Through the middle of a robot's joint drive runs a lead whose plug is 8.2 mm across its corners, and this part keeps it off the motor shaft that spins round it at up to 3,800 rpm. Counting depth from the output face, it is held in the output hub, whose 12 mm bore runs from 3.3 to 13.4 mm under a recess 16 mm wide, passes the shaft's 12.6 mm bore, and carries at its far end a ring magnet (11.5 bore, 16 outside, 2.5 long) between 54 and 56.5 mm, from which a circuit board at 57 mm reads the joint's angle. It turns with the hub and bears no load but the lead's rubbing; a year takes 480.

The bore must pass the plug and the outside must clear the shaft, so the tube is 10 mm inside and 11.9 outside, with 0.35 mm of air all round. It is turned from 6061 tube. Aluminium is not magnetic, so it does not draw the magnet's field away from the sensor.

At the hub the outside grows to 12.02 mm, 0.02 over the bore. It is pressed in with retaining compound until a flange, 14 mm wide and 0.8 thick, lands on the recess's floor. That sets the depth of the magnet as well.

The magnet is bonded on a neck of 11.46 mm against a shoulder at 54 mm, which leaves a wall of 0.73 mm there. The tube ends level with the magnet, 0.5 mm short of the board. Both ends of the bore are rounded: 0.7 mm at the front, because the lead rubs there, and 0.5 mm at the magnet, where a fixed guide in the board, 9.8 mm wide inside, keeps the lead off the turning edge, but its plug has to slip past when it is threaded.

The model, in build123d:

```python
"""Twin cable tube."""

import math
from typing import NamedTuple
from build123d import *

DRIVE_FIT = 0.02  # the interference of a sun gear or a cable tube, pressed on cold with retaining compound
BOND = 0.04  # play of a bonded seat


class Clamp(NamedTuple):
    circle: float  # bolt circle, screws, and the angle of the first
    screws: int
    first: float
    length: int  # of the screws
    thick: float
    outside: float


class Size(NamedTuple):
    name: str
    stator: float  # frameless motor: outside, stack length, end winding, air-gap diameter, rotor bore, bare rim
    stack: float
    winding: float
    air_gap: float
    rotor_bore: float
    rim: float
    motor_rated: float  # N m, N m, rpm at 48 V
    motor_peak: float
    motor_rpm: int
    motor_grams: tuple  # stack, windings, rotor
    teeth: tuple  # Wolfrom planetary set: module, teeth of the sun and of the planets' first and second row, number of planets
    ring: float  # its diameter and length; grams of fixed ring, output ring, carrier and sun
    ring_length: float
    gear_grams: tuple
    roller: tuple  # crossed roller bearing: bore, outside, width, grams
    clamp: Clamp  # the ring that clamps it
    body: float  # housing: outside, and screws in its flange
    flange_screws: int
    circle: float  # output: bolt circle, screws, their thread, the thread of the output ring gear's screws, dowels
    bolts: int
    bolt: float
    gear_bolt: float
    dowel: float
    efficiency: float
    gears: str = ""  # the name of a slower reducer in the same envelope
    limit: float = math.inf  # N m at which the driver caps the current, to spare the gears
    rollers: int = 1  # a matched pair carries a crank or a whole arm that has no idler

    family = property(lambda s: "Small" if s.name == "Wrist" else s.name)  # output bearing, its clamp and the end shield
    build = property(lambda s: "Twin" if s.rollers == 2 else s.name)  # housing and cable tube
    reducer = property(lambda s: s.gears or s.family)
    sun = property(lambda s: s.teeth[0] * s.teeth[1])  # pitch diameters
    planets = property(lambda s: (s.teeth[0] * s.teeth[2], s.teeth[0] * s.teeth[3]))
    fixed_ring = property(lambda s: s.sun + 2 * s.planets[0])
    output_ring = property(lambda s: s.sun + s.planets[0] + s.planets[1])
    carrier_ratio = property(lambda s: 1 + s.fixed_ring / s.sun)
    ratio = property(lambda s: s.carrier_ratio / (1 - s.fixed_ring * s.planets[1] / (s.output_ring * s.planets[0])))
    sun_tip = property(lambda s: s.sun + 2 * s.teeth[0])
    row = property(lambda s: (s.ring_length - GEAR_PLATE - 2 * CARRIER_PLATE - 3 * GEAR_GAP - GREASE_WALL) / 2)  # face width
    hub = property(lambda s: s.roller[0] + 4)  # the output flange, which is the links' pilot
    lip = property(lambda s: round(s.roller[1] - (s.roller[1] - s.roller[0]) / 3))  # the bore of what bears on the bearing's outer ring
    roller_seat = property(lambda s: s.roller[1] - round(ROLLER_FIT * s.roller[1], 2))
    mouth = property(lambda s: s.circle - 2 * s.bolt - 3)
    flange = property(lambda s: s.body + 13)
    flange_circle = property(lambda s: s.body + 6.5)
    extra = property(lambda s: (s.rollers - 1) * s.roller[2])
    roller_end = property(lambda s: ROLLER_START + s.rollers * s.roller[2])
    gear_screw = property(lambda s: GEAR_SCREWS[s.rollers - 1])
    gear_screw_sunk = property(lambda s: s.roller_end - s.extra + GEAR_PLATE - GEAR_SCREWS[0] - 0.3)
    mesh = property(lambda s: s.roller_end + GEAR_PLATE + CARRIER_PLATE + 1.5 * GEAR_GAP + s.row)  # between the planets' two rows
    ring_end = property(lambda s: s.roller_end + s.ring_length)
    stack_start = property(lambda s: s.ring_end + 1 + s.winding)
    stack_end = property(lambda s: s.stack_start + s.stack)
    shield = property(lambda s: s.stack_end + s.winding + 1)  # inner face of the end shield
    shield_back = property(lambda s: s.shield + SHIELD_WEB)
    housing_end = property(lambda s: s.shield_back + SHIELD_RIM)
    shield_thread = property(lambda s: 3.5 if s.family == "Small" else 3)  # through a small housing's thin wall the screws reach further in
    board = property(lambda s: s.shield_back + BOARD_POST)  # the board's inner face
    length = property(lambda s: s.board + BOARD_T + CAP_ROOM + CAP_WALL)
    plug = property(lambda s: s.board + BOARD_T + PLUG_AXIS)  # depth at which the cables leave the plugs
    rated = property(lambda s: int(s.motor_rated * s.ratio * s.efficiency))
    peak = property(lambda s: int(min(s.motor_peak * s.ratio * s.efficiency, s.limit)))
    speed = property(lambda s: int(s.motor_rpm * 6 / s.ratio))


SMALL = Size("Small", 50, 14, 4, 35, 26, 1.6, 0.42, 1.2, 3800, (69, 43, 49), (0.55, 38, 19, 17, 6), 47, 15, (20, 47, 37, 10), (30, 41, 5, 21), Clamp(47.5, 6, 0, 6, 2, 53.9), 54, 6, 25, 8, 3, 2.5, 2, 0.86)  # 37 to 1
TWIN = SMALL._replace(rollers=2)
ROLLER_START = 3.5
ROLLER_FIT = 0.0003  # its outer ring is tight by this share of its diameter, and set with retaining compound, which holds it when the housing is warm
GEAR_PLATE = 4.5
GEAR_SCREWS = (10, 14)
GEAR_GAP = 0.2
CARRIER_PLATE = 0.7
GREASE_WALL = 0.4
TUBE_D, TUBE_WALL, TUBE_START, TUBE_FLANGE = 12, 1, 2.5, (14, 0.8)  # the cable tube turns with the output
MAGNET = (11.5, 16, 2.5)
MAGNET_START = -0.2
SHIELD_WEB = 1.7
SHIELD_RIM = 2.6
BOARD_T = 1.2
BOARD_POST = 2.8
PLUG_AXIS = 3.7
CAP_WALL = 1.2
CAP_ROOM = 5.2


def spun(profile):
    """A solid of revolution about z, through (diameter, z), or (diameter, z, chamfer), or (diameter, z, -radius)."""
    with BuildPart() as solid:
        with BuildSketch(Plane.XZ) as section:
            Polygon(*[(p[0] / 2, p[1]) for p in profile], align=None)
            for d, z, size in (p for p in profile if len(p) == 3):
                corner = section.vertices().sort_by_distance((d / 2, z, 0))[0]
                chamfer(corner, size) if size > 0 else fillet(corner, -size)
        revolve(axis=Axis.Z)
    return solid.part


def turn(profile, at=Location(), mode=Mode.ADD):
    add(at * spun(profile), mode=mode)


s = TWIN

(flange, thick), inside, seat, stem = TUBE_FLANGE, TUBE_D - 2 * TUBE_WALL, TUBE_D + DRIVE_FIT, TUBE_D - 0.1
shoulder, end = -s.shield_back - MAGNET_START, -s.shield_back - MAGNET_START - MAGNET[2]
with BuildPart() as tube:
    turn([(inside, -TUBE_START, -0.7), (flange, -TUBE_START), (flange, -TUBE_START - thick), (seat, -TUBE_START - thick), (seat, 0.6 - s.roller_end), (stem, 0.1 - s.roller_end), (stem, shoulder),
          (MAGNET[0] - BOND, shoulder), (MAGNET[0] - BOND, end), (inside, end, -0.5)])

result = tube.part
```
